This is the front half of a gown-shaped cover for a waitress robot; a rear half meets it on the body's middle plane with a 1 mm gap. Inside each seam edge of this half a batten is glued, 100 to 880 mm high, and the rear half is screwed to it. Heights are from the floor, other sizes from the body axis.

It hangs on the edge of a steel base plate, 70 to 80 mm high, which reaches 240 mm to each side and 259 mm ahead. The edge has M5 threads on both sides, 20 and 90 mm ahead of the axis. At 900 mm a waist plate with a soft rim, 117 by 96 mm in half width and half depth, steadies the top. In between it clears tyres 210 mm out and 158 mm high, and a deck 376 x 380 mm with 50 mm corners at 310 mm. Below the plate it clears two castors, which swivel 145 mm to each side and 178 mm ahead and sweep a radius of 43 mm, and anti-tip feet under its hem, up to 20 mm high.

Two range sensors need 22 mm holes, 58 mm each side and 318 mm high, facing within 15° of level. Feet and chairs will knock it. It carries no other load. 150 a year, painted-car looks.

A smooth shell about 870 mm high, at 150 a year, suits vacuum-formed ABS: one simple tool, a tough sheet and a surface that takes paint. It has to open toward the seam, so the sides lean in by 1.5° from there and nothing undercuts.

The outline is a rounded square at 75 mm height, 245 mm to each side and 265 mm ahead, because the base plate fills its corners. It narrows smoothly toward an oval at the waist, which the soft rim meets. It starts 25 mm above the floor and ends at 899 mm. The wall is 4.5 mm against knocks.

The four holes for the base screws are 8.5 mm, wide enough for steel sleeves. The screws then clamp steel to steel, and the ABS is not crushed. The sensor holes are drilled square to the skin, which leans back there, so the sensors look up by about 10°, within the limit.

The part in CadQuery (millimetres):

```python
"""Skirt front."""

import math
import cadquery as cq

DRAFT = 1.5  # lean of a formed half from its seam
SEAM = 1
WAIST_SEAM = 2
HEM_Z = 25
WAIST_Z = 900
SKIRT_WALL, SKIRT_DEPTH = 4.5, 265
SKIRT = [(12, 224, 244, 3.3), (HEM_Z, 237, 257, 3.3), (34, 242, 262, 3.3), (48, 244, 264, 3.3), (75, 245, SKIRT_DEPTH, 3.3), (130, 243, 263, 3.3),
         (220, 235, 253, 3.2), (350, 219, 232, 3.1), (500, 196, 201, 2.9), (650, 169, 164, 2.8), (780, 143, 130, 2.7), (WAIST_Z, 119, 98, 2.6), (930, 113, 90, 2.6)]
SONAR_X = 58
SONAR_Z = 318
SONAR_HOLE = 22
CASTER_H = 70
PLATE_T = 10
PLATE_Z = CASTER_H
SKIRT_SCREW_Y = (-90, -20, 90)
SKIRT_SCREW_Z = PLATE_Z + PLATE_T / 2
SKIRT_SLEEVE_HOLE = 8.5
SIDES = (-1, 1)


def row_at(rows, t):
    """The sizes t rows along, on a smooth curve through the rows."""
    step = lambda k: math.dist(rows[k], rows[k + 1])
    rate = lambda k: [(b - a) / step(k) for a, b in zip(rows[k], rows[k + 1])]

    def slope(k):
        before, after = max(k - 1, 0), min(k, len(rows) - 2)
        return [(p * step(after) + q * step(before)) / (step(before) + step(after)) for p, q in zip(rate(before), rate(after))]

    k = min(max(int(t), 0), len(rows) - 2)
    u, h = t - k, step(k)
    return [(1 + 2 * u) * (1 - u) ** 2 * a + u * (1 - u) ** 2 * h * p + u * u * (3 - 2 * u) * b + u * u * (u - 1) * h * q
            for a, b, p, q in zip(rows[k], rows[k + 1], slope(k), slope(k + 1))]


def ring(t):
    """The half outline t rows along, as a function of the angle from the seam, and its centre."""
    z, wide, deep, full = row_at(SKIRT, t)

    def point(angle):
        c, s = math.cos(angle), math.sin(angle)
        r = (abs(c) ** full + max(s, 0) ** full) ** (-1 / full)
        across = r * c * (wide - math.tan(math.radians(DRAFT)) * deep * r * s)
        return cq.Vector(across, -deep * r * s, z)

    return point, cq.Vector(0, 0, z)


def skin(t, angles, wall=0):
    """Points that lie a wall's thickness under the surface, each with its outward normal."""
    (point, centre), (before, _), (after, _) = (ring(t + d) for d in (0, -0.01, 0.01))
    found = []
    for a in angles:
        normal = (point(a + 0.001) - point(a - 0.001)).cross(after(a) - before(a)).normalized()
        normal = normal * math.copysign(1, normal.dot(point(a) - centre))
        found.append((point(a) - normal * wall, normal))
    return found


def hull(wall=0):
    """The solid half body, a wall's thickness under the skin. It runs on a little past its seam."""
    turns = [k * math.pi / 32 for k in range(-3, 36)]
    last, wires = len(SKIRT) - 1, []
    for t in (k / 3 for k in range(3 * last + 1)):
        points = [p for p, _ in skin(t, turns, wall)]
        if t in (0, last):
            _, centre = ring(t)
            points = [cq.Vector(p.x, p.y, centre.z) for p in points]
        wires.append(cq.Wire.assembleEdges([cq.Edge.makeSpline(points, parameters=turns), cq.Edge.makeLine(points[-1], points[0])]))
    return cq.Workplane(obj=cq.Solid.makeLoft(wires))


def solve(miss, low, high):
    """Where between low and high a steadily rising or falling function is zero."""
    rising = miss(high) > miss(low)
    for _ in range(24):
        middle = (low + high) / 2
        low, high = (low, middle) if (miss(middle) > 0) == rising else (middle, high)
    return middle


def level(angle, z):
    """The point and normal at that angle from the seam and that height."""
    at = lambda t: skin(t, [angle])[0]
    return at(solve(lambda t: at(t)[0].z - z, 0, len(SKIRT) - 1))


def touching(point, normal):
    """The plane at that point with its z along the normal and its x level."""
    return cq.Plane(origin=point, xDir=cq.Vector(0, 0, 1).cross(normal), normal=normal)


def on_skirt(x, z):
    """The plane that touches the skirt's front at x and z; its z points outward."""
    return touching(*level(solve(lambda a: level(a, z)[0].x - x, 0, math.pi), z))


def on_flank(side, y, z):
    """The plane that touches the skirt's right or left side at y and z; its z points outward."""
    found = level(solve(lambda a: level(a, z)[0].y - y, 0, math.pi / 4), z)
    return touching(*(cq.Vector(side * v.x, v.y, v.z) for v in found))


def skirt_hole(face, d):
    """A hole square to the skirt at that touching plane, through it and what lies behind it."""
    return cq.Workplane(face).workplane(offset=2).circle(d / 2).extrude(-3 * SKIRT_WALL)


# Touching plane and diameter of each hole
skirt_holes = [(on_flank(side, y, SKIRT_SCREW_Z), SKIRT_SLEEVE_HOLE) for y in SKIRT_SCREW_Y if y < 0 for side in SIDES]
skirt_holes += [(on_skirt(way * SONAR_X, SONAR_Z), SONAR_HOLE) for way in SIDES]

zone = (
    cq.Workplane("XY", origin=(-300, -300, HEM_Z))
    .box(600, 300 - SEAM / 2, WAIST_Z - WAIST_SEAM / 2 - HEM_Z, centered=False)
)
skirt = hull().intersect(zone).cut(hull(SKIRT_WALL))
for face, d in skirt_holes:
    skirt = skirt.cut(skirt_hole(face, d))

result = skirt
```
